Cheese gripped by three soft fingers must not ride up into the gripper, so a plate hangs among them and meets the top of the piece, pressed by up to about 14 N. With its top face as datum, the fingertips lie 70 mm below and pieces stand up to 50 mm high from there; three steel posts arrive from above at radius 30 (30, 150 and 270°), each with an M6 stud 8 mm long and a seal ring 13.8 across; and the fingers, 30 wide, have their gripping faces at radius 34.5 (90, 210 and 330°) and move in by about 5 mm at this level. Food contact, daily jets at 80 °C, 150 a year.

The underside touches food, so it must be closed, smooth and free of pores. That rules out sintered powder; I mill the plate from extruded PA12.

It is 12 mm thick. The M6 threads are stainless inserts 9 long in blind holes 10 deep, which leaves 2 mm of unbroken plastic below them. The underside then lies 58 mm above the fingertips, 8 mm over the tallest piece.

In plan it is a disc of 76, which carries the full width of each seal ring with 0.7 mm to spare inside the broken edge. Three flats, 25 mm from the axis, face the fingers. When these curl in to about radius 29.5, some 4 mm remain. Corners are rounded to R3 and edges broken by 0.4.

CAD program (CadQuery, mm):

```python
"""Stop plate. Keeps the cheese from riding up. Z = 0 is its top; the underside is closed and smooth."""

import cadquery as cq

FINGER_AT = (90, 210, 330)
POST_AT = (30, 150, 270)
POST_R = 30
STOP_INSERT = dict(d=6, pitch=1, length=9, hole=8, head_d=9.5, head_t=1.3)
INSERT_ROOM, INSERT_PLAY = 1, 0.2  # under an insert, and across its head
STOP_D, STOP_T, STOP_FLAT, STOP_EDGE, STOP_CORNER_R = 76, 12, 25, 0.4, 3


def insert_holes(body, size):
    """Blind holes for heat-set inserts, downward from z = 0. The seat of the head leads each in."""
    return (
        body.faces(">Z")
        .workplane(origin=(0, 0, 0))
        .polarArray(POST_R, POST_AT[0], 360, len(POST_AT))
        .cboreHole(
            size["hole"],
            size["head_d"] + INSERT_PLAY,
            size["head_t"],
            size["length"] + INSERT_ROOM,
        )
    )


def stop_blank():
    """A disc with a flat toward each finger."""
    # The flats are the sides of a triangle, whose corners lie midway between the fingers.
    flats = (
        cq.Workplane("XY")
        .transformed(rotate=(0, 0, FINGER_AT[0] - 60))
        .polygon(3, 4 * STOP_FLAT)
        .extrude(-STOP_T)
    )
    return (
        cq.Workplane("XY")
        .circle(STOP_D / 2)
        .extrude(-STOP_T)
        .intersect(flats)
        .edges("|Z")
        .fillet(STOP_CORNER_R)
    )


stop = stop_blank().faces("|Z").edges().chamfer(STOP_EDGE)
result = insert_holes(stop, STOP_INSERT)
```
